- Locks a kiosk's sliding service door to its post with a quarter turn of a handle. Someone inside the kiosk must be able to turn it by hand too.
- Datum: the handle's spindle, 70 mm from the post with the door shut.
- Spindle: 12 mm round, ending in an 8 mm square 2.8 mm long. A screw with a 15 mm washer clamps the part on it. The handle locks by key, which blocks the spindle.
- Eye on the post: 3 mm thick, level with the spindle. Its hole spans 50 to 62 mm from the spindle and is 6 mm wide across the door's thickness. The bar that must be caught is on the spindle's side of the hole.
- The part enters the eye from below.
- Load: a 300 N pull on the door.
- Often touched, no paint wanted. 100 a year.

The square is 2.8 mm long, so a 3 mm sheet stands just proud of it and the washer clamps the part firmly. I laser-cut it from 304, which needs no paint, with an 8.2 mm square hole.

The barb is 8 mm wide and spans 51.5 to 59.5 mm from the spindle. Its corner swings at 60 mm, inside the hole's 62, and 1.5 mm remains to the bar. It rises 6.5 mm above the eye.

The pull acts level with the spindle, so it can't turn the hook open. The arm must pass under the eye and is therefore bent by the offset. At its weakest section, 9 x 3 mm, that is 300 x 7.5 = 2,250 N mm. With the direct pull it makes about 67 MPa, against some 205 MPa yield.

A tail 16 mm wide reaches 70 mm from the spindle and serves as the lever inside. A key that blocks the spindle blocks the tail with it, so someone inside could be shut in. I therefore ask the handle's designer for a handle with the same spindle and square, whose key lets the outer grip turn idle and leaves the spindle held only by detents of about 0.5 N m. A hand on the tail, 60 mm from the spindle, overcomes them with some 8 N. Without detents the hook's own weight could drop the barb out of the eye: 45 g at 23 mm from the spindle make 0.01 N m. The hook fits that handle, and mustn't be used with one whose key blocks the spindle.

The part in build123d (millimetres):

```python
"""Door hook. Its barb rises through the strike, inside the shut door; its tail works it from within."""

from build123d import *

LATCH_Y = 70
LOCK_D = 22
SQUARE = 8
CAM_T = 3
STRIKE_L = 26
STRIKE_BAR = 6
BARB_W = 8
TAIL_L = 70
TAIL_ANGLE = 55


def outline(points, plane=Plane.XY):
    """A sketch from corners; a third number at a corner is its radius."""
    face = Face(Wire.make_polygon([p[:2] for p in points]))
    for x, y, r in (p for p in points if len(p) > 2):
        face = face.fillet_2d(r, [face.vertices().sort_by_distance((x, y, 0))[0]])
    return plane * (face if face.normal_at().Z > 0 else -face)


throat, r = STRIKE_L - STRIKE_BAR - LATCH_Y - 1.5, LOCK_D / 2
tip = throat - BARB_W
with BuildPart() as part:
    with BuildSketch():
        Circle(r)
        add(outline([(0, 8), (-r, 8), (throat + 12, -3), (throat, -3, 0.5), (throat, 8, 2.5), (tip, 8, 2.5), (tip, -14, 6), (0, -8)]))
        with Locations(Rot(Z=180 + TAIL_ANGLE) * Pos(TAIL_L / 2)):
            SlotOverall(TAIL_L, 16)
        Rectangle(SQUARE + 0.2, SQUARE + 0.2, mode=Mode.SUBTRACT)
    extrude(amount=CAM_T)

result = part.part
```
